One half of a pressed-up crank for a 7,000 rpm two-stroke, 80 a year, in petrol and oil mist. From the mid-plane of the connecting rod, which is 12 mm wide, it holds a 16 mm crank pin at 19 mm throw that ends at 17.5 mm, turns in a chamber 69 mm across and 19.5 mm deep, and runs in a 15 × 32 × 9 mm ball bearing at 19.5 to 28.5 mm and a 15 mm lip seal at 29 to 36 mm. A flywheel hub with a 1:5 taper, 14.8 mm at its mouth, and a 4 × 4 × 10 mm key sits at 63 to 77 mm under a 2 mm washer and an M10 × 1 nut; peak gas force puts 3.5 kN on the bearing, the generator takes 5 N m, and the web must balance its share of pin and big end.

The journal bends most at its shoulder, 4.5 mm from the bearing's middle: 3.5 kN × 4.5 mm / 331 mm³ = 48 MPa. Heat-treated 42CrMo4 carries that easily, and its journal can be hardened and ground.

The web is 12 mm thick and 62 mm across, 0.5 mm from the rod and 3.5 mm from the chamber's wall. Two 34 mm notches beside the pin lighten that side, so the remaining metal balances pin and big end. The pin hole is honed 0.05 mm under the pin for the press fit.

The gas load stands still while the shaft turns, so it would walk a loose inner ring round. The bearing's seat is therefore ground to 15.01 mm. Beyond it the seal's track is ground to 14.99 mm at most. A track of 15.00 mm would be too thick: a bearing's bore may be up to 0.008 mm under 15 mm, so the ring could go tight on the track and score it where the lip runs. Over 14.99 mm even a bore of 14.992 mm slides, and the bearing goes tight only at the end of its way.

The taper keeps its slope of 1:5 up to the track, which it meets at 62.05 mm, outside the hub. It ends 1 mm inside the hub, so the nut always draws the flywheel tight. The taper carries the torque; the keyway only sets the angle.

The model, in FreeCAD:

```python
"""Generator crank."""

import FreeCAD as App
import Part
from FreeCAD import Vector

JOURNAL_PRESS = 0.01  # the load travels round the main bearings' inner rings, so they are pressed on seats ground to m5
JOURNAL_PLAY = 0.01  # the seal's track is ground to 14.99 at most, so that the bearing slides over it to its seat
CRANK_PRESS = 0.05  # a ground crank pin in the honed holes of its webs
SHAFT_D = 15
THROW = 19
MAIN_BEARING = (15, 20.4, 32, 9)
WEB_D, WEB_Z, WEB_CUT, CRANK_PIN = 62, (6.5, 18.5), (12, 30, 34), (16, 35)  # the cuts: x, y and diameter
JOURNAL_SHOULDER, NUT_D = 20, 10
SEAT_D = 12
GENERATOR_SEAT = 63
TAPER = 1 / 5
TAPER_L = 13
TAPER_THREAD = 13
KEY = (4, 4, 10)
TAPER_KEY_FLOOR = 4.5
CHAMBER_H = 19.5


def drill(places, d, depth):
    """Holes from each place, down its z."""
    return [Part.makeCylinder(d / 2, depth, Vector(x, y, z - depth)) for x, y, z in places]


def on(points, z):
    return [(x, y, z) for x, y in points]


MAIN_Z = CHAMBER_H + MAIN_BEARING[3]  # the main bearing's outer face


def threaded_end(start, length):
    return [(NUT_D / 2 - 1, start + length), (NUT_D / 2, start + length - 1), (NUT_D / 2, start)]


def taper_r(depth):
    """Of shaft and hub, so far into the flywheel's hub; the taper's line starts from SHAFT_D 1 before it."""
    return (SHAFT_D - TAPER * (depth + 1)) / 2


TAPER_NOSE = [*threaded_end(GENERATOR_SEAT + TAPER_L, TAPER_THREAD), (taper_r(TAPER_L), GENERATOR_SEAT + TAPER_L),
              ((SHAFT_D - JOURNAL_PLAY) / 2, GENERATOR_SEAT - 1 + JOURNAL_PLAY / TAPER)]  # the taper meets the seal's track without a change of slope
JOURNAL_D, TRACK_Z = SHAFT_D + JOURNAL_PRESS, MAIN_Z + 1  # the bearing's seat; a short cone leads onto it from the seal's track
JOURNAL_SEAT = [(JOURNAL_D / 2, MAIN_Z), (JOURNAL_D / 2, CHAMBER_H)]
CRANK_FOOT = [(JOURNAL_SHOULDER / 2, CHAMBER_H), (JOURNAL_SHOULDER / 2, WEB_Z[1]), (WEB_D / 2, WEB_Z[1]), (WEB_D / 2, WEB_Z[0])]
TAPER_KEY = (TAPER_KEY_FLOOR, GENERATOR_SEAT + TAPER_L / 2)
NUT_RELIEF = (8.4, 2)
WEB_NOTCHES = [(WEB_CUT[0], side * WEB_CUT[1]) for side in (-1, 1)]
nose = TAPER_NOSE
key = TAPER_KEY

profile = [(0, nose[0][1]), *nose, (nose[-1][0], TRACK_Z), *JOURNAL_SEAT, *CRANK_FOOT, (0, WEB_Z[0])]
points = [Vector(r, 0, z) for r, z in profile]
half = Part.Face(Part.makePolygon(points + points[:1])).revolve(Vector(0, 0, 0), Vector(0, 0, 1), 360)

relief_base = Vector(0, 0, nose[2][1])
relief = Part.makeCylinder(SEAT_D, NUT_RELIEF[1], relief_base).cut(
    Part.makeCylinder(NUT_RELIEF[0] / 2, NUT_RELIEF[1], relief_base))

notches = drill(on(WEB_NOTCHES, WEB_Z[1]), WEB_CUT[2], WEB_Z[1])
pin_hole = drill([(THROW, 0, WEB_Z[1])], CRANK_PIN[0] - CRANK_PRESS, WEB_Z[1])

x, r = key[0], KEY[0] / 2
low, high = key[1] - KEY[2] / 2 + r, key[1] + KEY[2] / 2 - r  # the centres of the keyway's round ends
keyway = Part.Face(Part.Wire([
    Part.LineSegment(Vector(x, r, low), Vector(x, r, high)).toShape(),
    Part.Arc(Vector(x, r, high), Vector(x, 0, high + r), Vector(x, -r, high)).toShape(),
    Part.LineSegment(Vector(x, -r, high), Vector(x, -r, low)).toShape(),
    Part.Arc(Vector(x, -r, low), Vector(x, 0, low - r), Vector(x, r, low)).toShape(),
])).extrude(Vector(KEY[1], 0, 0))

for tool in [relief, *notches, *pin_hole, keyway]:
    half = half.cut(tool)

result = half.removeSplitter()
Part.show(result)
```
